- With the drawbar's top it forms a fork round a mower's hitch plate.
- Datum: the hitch pin's axis, at the drawbar's top face. Distances run rearward.
- Drawbar: a channel 60 mm wide with a 3 mm top. It ends 24 mm ahead of the datum and has holes for M10 bolts at 108 and 154 mm.
- Hitch plate: up to 10 mm thick. It pitches as the mower crosses ruts, so it wants at least twice that height.
- Pin: 12.7 mm, dropped in from above. A 2.4 mm clip goes through it 39 mm below its head, under the drawbar's top.
- Load: the plate pushes up with 820 N in a bump on a downhill slope; pull and braking come on top.
- Outdoors, knocked about. 20,000 a year.

The bracket is a cantilever: the plate lifts it at the pin, and the nearest bolt is 108 mm back. That is 820 × 0.108 = 89 N m. A strap 40 × 8 mm, less the 11 mm bolt hole, has 309 mm³ and sees 287 MPa. Mild steel yields at 235, so the strap is S355.

The upper arm stands 24 mm above the drawbar, which leaves a 10 mm plate 14 mm to pitch in. Strap, gap and drawbar top add up to 35 mm, so the clip at 39 mm goes in just below.

Between foot and arm the strap rises at 60°. Its inside bends have a 12 mm radius, 1.5 thicknesses, which calls for cold-forming strip. The pin hole is 13.5 mm, with 17 mm of steel ahead of it. All four corners have a 12 mm radius.

A progressive die pierces it and forms the offset in two stations; then it is powder coated.

The model, in CadQuery:

```python
"""Hitch bracket. y runs rearward, with the hitch pin's axis at y = -934; z runs up from the drawbar's top face."""

from math import radians, tan
import cadquery as cq

S355_BEND = 1.5  # inside radius, in thicknesses
FRONT_ENDS = (-958, -355)
HITCH_W, HITCH_T, HITCH_GAP, HITCH_REAR, HITCH_STEP = 40, 8, 24, -759, -859
HITCH_BEND, HITCH_SLOPE = S355_BEND * HITCH_T, 60
HITCH_BOLTS, PIN_Y = (-780, -826), -934
PIN_HOLE = 13.5
M10_HOLE = 11
HITCH_CORNER = 12

t, rise = HITCH_T, HITCH_GAP
knee, shift = HITCH_STEP - rise / tan(radians(HITCH_SLOPE)), t * tan(radians(HITCH_SLOPE / 2))
profile = [(HITCH_REAR, 0, 0), (HITCH_REAR, t, 0), (HITCH_STEP + shift, t, HITCH_BEND), (knee + shift, rise + t, HITCH_BEND + t),
           (FRONT_ENDS[0], rise + t, 0), (FRONT_ENDS[0], rise, 0), (knee, rise, HITCH_BEND), (HITCH_STEP, 0, HITCH_BEND + t)]

strap = (
    cq.Workplane("YZ")
    .polyline([(y, z) for y, z, r in profile])
    .close()
    .extrude(HITCH_W / 2, both=True)
    .edges("|Z")
    .fillet(HITCH_CORNER)
)
for y, z, r in profile:
    if r:
        strap = strap.edges(cq.selectors.NearestToPointSelector((0, y, z))).fillet(r)

result = (
    strap.copyWorkplane(cq.Workplane("XY", origin=(0, 0, rise + t)))
    .pushPoints([(0, y) for y in HITCH_BOLTS])
    .hole(M10_HOLE)
    .pushPoints([(0, PIN_Y)])
    .hole(PIN_HOLE)
)
```
